This part holds the motor of a robot's wrist joint in line with its strain wave gear. Heights are from the gear's rear face, positive toward the motor.
- Gear: recess Ø63, 2.5 deep; twelve M3 screws on Ø74, every 30° from 15°, pass through into the housing. Room inside the gear: Ø42, down to −11.
- Housing: bore Ø80 up to a shoulder at 4, then Ø67. A Ø2.5 pin at 150° on Ø74 sets the angle.
- Stator: Ø60 × 12 from 9 to 21, windings 4 beyond each end, Ø2 keyway at 90°.
- Front bearing 25 × 32 × 4 from −3.7 to 0.3, which takes the gear's thrust both ways; shaft seal 25 × 32 × 4 from −9.6.
- Rear bearing plate: spigot Ø60.44 from 26.5 to 33.5, with four radial M2.5 threads at 29.7, at 45°.
- Output torque 70 N m peak crosses from gear to housing here. 900 a year.

Gear, bearing and stator must share one axis, so I put all their seats in one turned part: a flanged cup from 6061 bar, then drilled.

The flange, 4 mm thick, is clamped between gear and housing by the gear's own screws. At 70 N m each of the twelve passes on 70 / 0.037 / 12 = 158 N by friction. A pilot of Ø62.98 centres the cup in the gear.

A hub of Ø38 reaches into the gear and holds seal and bearing where the cam's thrust arrives. The bearing sits between a lip and a snap ring, so it is held both ways.

The stator is bonded in Ø60.08, with 0.08 for adhesive, against a ledge. A hole through the 3 mm wall takes the pin that clocks it. Aluminium carries its heat to the flange and so to the housing. Near the rim four countersunk holes fix the bearing plate. The flat Ø5.6 heads are flush at their middle and stand 0.12 proud of the Ø66 outline at their edges, so they pass the housing's Ø67 with 0.38 to spare.

The model, in FreeCAD:

```python
"""Small motor carrier. z = 0 lies 18 mm above the gear's rear face: heights here are the brief's less 18."""

import math
import FreeCAD as App
import Part
from FreeCAD import Vector

PILOT_PLAY = 0.06
LEAD, EDGE = 0.5, 0.3  # chamfers
CLEAR = {2: 2.4, 2.5: 2.9, 3: 3.4, 4: 4.5}
SUNK_HEAD = 2.24  # ISO 10642, times the thread
STATOR_GAP = 0.08
SLIP = 0.02
GEAR_COUNT = 12
PLATE_ANGLES = (45, 135, 225, 315)
DOWEL_ANGLE = 135
KEY_ANGLE = 90
KEY_D = 2
KEY_L = 4
KEY_HEIGHT = 3
BORE_RING_T = 1.5
BEARING_SUNK = 3.2
GEAR_PILOT = 2


def spaced(count, start=0):
    return [start + 360 * k / count for k in range(count)]


def polar(r, angle):
    return r * math.cos(math.radians(angle)), r * math.sin(math.radians(angle))


def on_circle(d, angles):
    return [polar(d / 2, a) for a in angles]


class JointSize:
    """Sizes of the small joint, and the heights that follow from them."""

    ring_w, band_w = 3, 6
    out = 58
    # seams
    pin_d = 2.5
    # strain wave gear with crossed roller bearing
    gear_d, gear_l = 80, 26.5
    gear_m, gear_circle, gear_start = 3, 74, 15
    case_pilot, web = 63, 4.5
    # motor
    carrier_d, carrier_t, hub_d, stator_d, stack, winding = 66, 4, 38, 60, 12, 4
    bearing, seal = ("6705", 25, 32, 4), (32, 4)
    clip_t, plate_spigot = 1.2, 7
    bore_ring = (33.2, 2.3)  # snap ring by groove and width
    # brake, encoders, tube and board
    m = 2.5

    socket_l = ring_w + band_w
    nose_z = socket_l - out
    spline_z = nose_z + web
    carrier_z = spline_z + gear_l
    shoulder_z = carrier_z + carrier_t
    floor_z = shoulder_z - 0.5
    front_top = floor_z - BEARING_SUNK
    front_z = front_top - bearing[3]
    seal_z = front_z - clip_t - 0.7 - seal[1]
    stack_z = floor_z + 1.5 + winding
    rear_z = stack_z + stack + winding + 1.5
    lip_z = rear_z + plate_spigot
    plate_d = stator_d + 0.5
    plate_screw_z = lip_z - SUNK_HEAD * m / 2 - 1
    dowel_at = polar(gear_circle / 2, gear_start + DOWEL_ANGLE)


def broken(corners):
    """Corners (diameter, z) or (diameter, z, chamfer) as points (radius, 0, z)."""
    points = [Vector(c[0] / 2, 0, c[1]) for c in corners]
    out = []
    for k, (p, corner) in enumerate(zip(points, corners)):
        beside = (points[k - 1], points[(k + 1) % len(points)])
        out += [p + (q - p).normalize() * corner[2] for q in beside] if len(corner) > 2 else [p]
    return out


def turned(corners):
    """Revolves a profile about the z axis."""
    points = broken(corners)
    profile = Part.Face(Part.makePolygon(points + [points[0]]))
    return profile.revolve(Vector(0, 0, 0), Vector(0, 0, 1), 360)


def facing(z, way, points):
    """Places at height z whose normals point up (1) or down (-1), out of the metal."""
    return [(Vector(x, y, z), Vector(0, 0, way)) for x, y in points]


def radial(d, z, angles):
    """Places round a cylinder whose normals point outward."""
    return [(Vector(*polar(d / 2, a), z), Vector(*polar(1, a), 0)) for a in angles]


def drilled(places, d, depth):
    """Drills that start 1 mm outside the metal."""
    return [Part.makeCylinder(d / 2, depth + 1, at + normal, normal * -1) for at, normal in places]


def countersunk(places, m, depth):
    head_l = (SUNK_HEAD - 1) * m / 2
    heads = [Part.makeCone(m / 2, SUNK_HEAD * m / 2 + 1, head_l + 1, at - normal * head_l, normal) for at, normal in places]
    return drilled(places, CLEAR[m], depth) + heads


def gear_holes(j):
    return on_circle(j.gear_circle, spaced(GEAR_COUNT, j.gear_start))


def carrier_profile(j):
    seat, seal, lip, ledge, stator, pilot = j.bearing[2] + SLIP, j.seal[0], j.seal[0] - 2, j.stator_d - 2.5, j.stator_d + STATOR_GAP, j.case_pilot - SLIP
    return [(seal, j.seal_z, LEAD), (j.hub_d, j.seal_z, LEAD), (j.hub_d, j.carrier_z - GEAR_PILOT), (pilot, j.carrier_z - GEAR_PILOT, EDGE), (pilot, j.carrier_z),
            (j.gear_d - PILOT_PLAY, j.carrier_z, EDGE), (j.gear_d - PILOT_PLAY, j.shoulder_z, LEAD),
            (j.carrier_d, j.shoulder_z), (j.carrier_d, j.lip_z, EDGE), (j.plate_d, j.lip_z, EDGE), (j.plate_d, j.rear_z - 1), (stator, j.rear_z - 2), (stator, j.stack_z),
            (ledge, j.stack_z), (ledge, j.floor_z), (seat, j.floor_z, EDGE), (seat, j.front_z), (lip, j.front_z), (lip, j.seal_z + j.seal[1]), (seal, j.seal_z + j.seal[1])]


def carrier_groove(j):
    """Its far flank holds the snap ring against the bearing."""
    return j.bore_ring[0], j.front_top - 0.1, j.front_top + BORE_RING_T


def key_place(j, d):
    return radial(d, j.stack_z + KEY_HEIGHT, [KEY_ANGLE])


j = JointSize

part = turned(carrier_profile(j))
d, z0, z1 = carrier_groove(j)
part = part.cut(Part.makeCylinder(d / 2, z1 - z0, Vector(0, 0, z0)))
holes = drilled(facing(j.carrier_z, -1, gear_holes(j)), CLEAR[j.gear_m], j.carrier_t)
holes += drilled(facing(j.carrier_z, -1, [j.dowel_at]), j.pin_d + SLIP, j.carrier_t)
holes += drilled(key_place(j, j.carrier_d), KEY_D + SLIP, KEY_L)
holes += countersunk(radial(j.carrier_d, j.plate_screw_z, PLATE_ANGLES), j.m, (j.carrier_d - j.stator_d) / 2)
for hole in holes:
    part = part.cut(hole)

result = part.removeSplitter()
Part.show(result)
```
